A small door covers the digits and keys of a servo drive; the digits must be readable through it. Datum: the case's front lower left corner; x right, y back, z up, in mm.
- Niche in the case: from x = 57.2 to the right side at x = 100, from z = 149.7 to the top at z = 180, floor at y = 8. The case's right front edge is bevelled, 4.5 wide and 2.5 deep.
- Hinge line: y = 4, z = 176. The niche's left wall has a slot for a 2.4 pin, 2.5 high, shut in front at y = 2.7 and open to the back; a ledge beside it, x = 57.2 to 59, bears the pin's lug at y = 5.3. At the right, a knuckle of 2.3 radius, x = 90 to 95, carries a fixed 2.4 pin that points left from x = 90 to 88.2.
- A square cam on the case, x = 78 to 81, has flats 2.7 from the hinge line. It must hold the door shut, and open at 90°.
- Digits: five, in a block of 29 × 10 centred at x = 75, z = 166.5. Keys reach forward to y = 5.5.
- Opened by hand, fitted without tools; 3,000 a year.

The door must be seen through and must flex, so it is smoked polycarbonate, moulded with its hinge.

The wall is 1.5 mm, which puts its inner face 2.5 mm from the hinge line. The cam's flats stand at 2.7. The pins' play takes about 0.1 mm of that 0.2, so the door bows by about 0.1 mm at either flat. To leave a flat it must bow further, over the cam's corner, and that holds it.

At the left, a lug carries a 2.4 mm pin, 1.8 long, that goes in first. At the right, a thin eye of 1.6 mm with a 2.6 mm bore goes over the fixed pin, which it overlaps by 1.5 mm; the whole door is bowed by hand to let it pass. The eye's right rear edge meets the pin's end. Left square, it would have to be bowed clear by hand over the whole overlap, for the chamfers on the eye's upper and lower rear corners lead nothing on. So this edge has a bevel of 1 × 1 mm. The eye reaches back to y = 7, where the bevel leaves 0.7 mm of wall behind the bore; at y = 6.5 it would leave 0.2. In its swing the eye clears the niche's floor by 0.7 mm. At the eye's rear the draft takes 0.1 mm of the overlap and the bevel 1 mm, so the hand bows the door until the eye has moved the first 0.4 mm to the left, and the bevel leads it over the rest. The eye's faces are drafted and the lug's lean above and below, so that only the eye's bore needs a slide. Straight left and right faces on the lug would scrape along the steel as the mould opens, so both have 1° of draft. Both lean to the left toward the back: the pin hides the left face from the mould's rear half, so the front half shapes it and draws off forward. At the hinge line this takes 0.05 mm of the lug's gap at the left.

The face follows the case's bevel, with 0.3 mm of gap at the left and below. Its right edge turns back to the niche's floor and stops the door there. A window of 28 × 11 mm, sunk 0.2 mm, is polished in front of the digits.

The part in FreeCAD (millimetres):

```python
"""Display flap."""

import math
import FreeCAD as App
import Part
from FreeCAD import Vector

DRIVE_W, DRIVE_H = 100, 180
WALL = 2.5
CORNER_R, SHUT_OFF = WALL / 2, 3  # the case's inside corners; degrees of lean wherever a mould's steel shuts on steel
BEVEL = (4.5, 2.5)  # on the face's right edge
NICHE_X, NICHE_Z, NICHE_FLOOR = 57.2, 149.7, 8  # display niche
LID_T = 1.5
LID_GAP = 0.3
PIN_D = 2.4
PIN_L = 1.8
LUG_T = 2
LUG_DRAFT, LUG_STEP = 1, 0.05  # degrees on the lug's left and right faces; how far the left one stands out from the door's edge at the hinge line
EYE_W = 1.6
EYE_BEVEL = 1.1  # from the eye's undrafted corner; the draft leaves 1 of it
COVER_AXIS, FLAP_AXIS = (4, 4), (4, 176)  # COVER_AXIS[1] is the depth of the lug's pin behind the face; FLAP_AXIS is the hinge line's y, z
KNUCKLE_X = (90, 95)
DIGITS_AT, DIGITS = (75, 166.5), (29, 10)


def figure(corners):
    """A flat face through (x, y, z) corners."""
    points = [Vector(*c) for c in corners]
    return Part.Face(Part.makePolygon(points + points[:1]))


def panel(us, vs, y):
    """A rectangle from us[0] to us[1] and from vs[0] to vs[1], parallel to the drive's face, y behind it: u is x, v is z."""
    points = [Vector(u, y, v) for u, v in ((us[0], vs[0]), (us[1], vs[0]), (us[1], vs[1]), (us[0], vs[1]))]
    return Part.makePolygon(points + points[:1])


def drafted(us, vs, y, back, taper=1.5):
    """A block on a panel at y that narrows toward the back by taper degrees on each side."""
    inset = (back - y) * math.tan(math.radians(taper))
    end = panel((us[0] + inset, us[1] - inset), (vs[0] + inset, vs[1] - inset), back)
    return Part.makeLoft([panel(us, vs, y), end], True, True)


def lug_web(free, depth, z):
    """From a pin's middle toward its cover: a gusset on the side of the free edge, and the shut-off's lean on the other."""
    r = PIN_D / 2
    return figure([(-free * r, 0, z), (free * r, 0, z), (free * (r + depth), -depth, z), (-free * (r + depth * math.tan(math.radians(SHUT_OFF))), -depth, z)])


def lid_lug(free, pin=PIN_L):
    """A lug behind a cover's edge, which lies on z = 0, with its pin along z and a gusset toward the cover's free edge."""
    r, slope = PIN_D / 2, math.tan(math.radians(LUG_DRAFT))
    ends = [(-5, y, z + y * slope) for y, z in ((-5, LUG_STEP), (5, LUG_STEP), (5, LUG_STEP - LUG_T), (-5, LUG_STEP - LUG_T))]
    slab = figure(ends).extrude(Vector(10, 0, 0))
    rear = -1.5 * LUG_T
    web = lug_web(free, COVER_AXIS[1] - 1, rear).extrude(Vector(0, 0, 2 * LUG_T))
    half_section = figure([(0, 0, rear), (0, -r, rear), (0, -r, pin - 0.5), (0, -(r - 0.5), pin), (0, 0, pin)])
    shaft = half_section.revolve(Vector(0, 0, 0), Vector(0, 0, 1), 360)
    # both ends lean toward the pin: the mould's front half shapes the one, its rear half the other
    lug = web.cut(slab.translated(Vector(0, 0, LUG_T))).fuse(shaft)
    return lug.cut(slab.translated(Vector(0, 0, -LUG_T)))


FLAP_X = NICHE_X + LID_GAP
FLAP_LUG = (App.Placement(Vector(FLAP_X, *FLAP_AXIS), App.Rotation(Vector(0, 1, 0), -90)), -1)

low, rim, bevel = NICHE_Z + LID_GAP, FLAP_AXIS[0], DRIVE_W - BEVEL[0]
section = [(FLAP_X, 0), (bevel, 0), (DRIVE_W, BEVEL[1]), (DRIVE_W, rim), (DRIVE_W - LID_T, rim), (DRIVE_W - LID_T, BEVEL[1] + 0.85), (bevel - 0.4, LID_T), (FLAP_X, LID_T)]
flap = figure([(x, y, low) for x, y in section]).extrude(Vector(0, 0, DRIVE_H - low))

stop = drafted((DRIVE_W - LID_T, DRIVE_W), (low, FLAP_AXIS[1]), rim, NICHE_FLOOR)  # shut, it hangs with this on the niche's floor
corner = [e for e in stop.Edges if e.CenterOfMass.y > NICHE_FLOOR - 0.1 and e.CenterOfMass.z < low + 1]
stop = stop.makeFillet(CORNER_R, corner)  # clears the niche's round corner
flap = flap.fuse(stop)

lug = lid_lug(FLAP_LUG[1])
flap = flap.fuse(lug.transformed(FLAP_LUG[0].toMatrix()))

eye, half = KNUCKLE_X[0] - LID_GAP, PIN_D / 2 + 1.3  # springs over the knuckle's pin
back = FLAP_AXIS[0] + half + 0.5  # leaves 0.7 of wall between the bore and the bevel
loop = drafted((eye - EYE_W, eye), (FLAP_AXIS[1] - half, FLAP_AXIS[1] + half), LID_T, back)
ridges = [e for e in loop.Edges if e.CenterOfMass.y > back - 0.1 and abs(e.CenterOfMass.z - FLAP_AXIS[1]) > half / 2]
loop = loop.makeChamfer(1.1, ridges)
z = FLAP_AXIS[1] - half
lead = figure([(eye, back - EYE_BEVEL, z), (eye, back + 1, z), (eye - EYE_BEVEL - 1, back + 1, z)]).extrude(Vector(0, 0, 2 * half))
flap = flap.fuse(loop).cut(lead)  # leads the eye over the pin's end
flap = flap.cut(Part.makeCylinder(PIN_D / 2 + 0.1, DRIVE_W, Vector(eye - EYE_W, *FLAP_AXIS), Vector(1, 0, 0)))

width, height = DIGITS[0] - 1, DIGITS[1] + 1
window = Part.makeBox(width, 0.2, height, Vector(DIGITS_AT[0] - width / 2, 0, DIGITS_AT[1] - height / 2))
window = window.makeFillet(0.5, [e for e in window.Edges if e.Length < 1])  # the polished window
flap = flap.cut(window)

result = flap
Part.show(result)
```
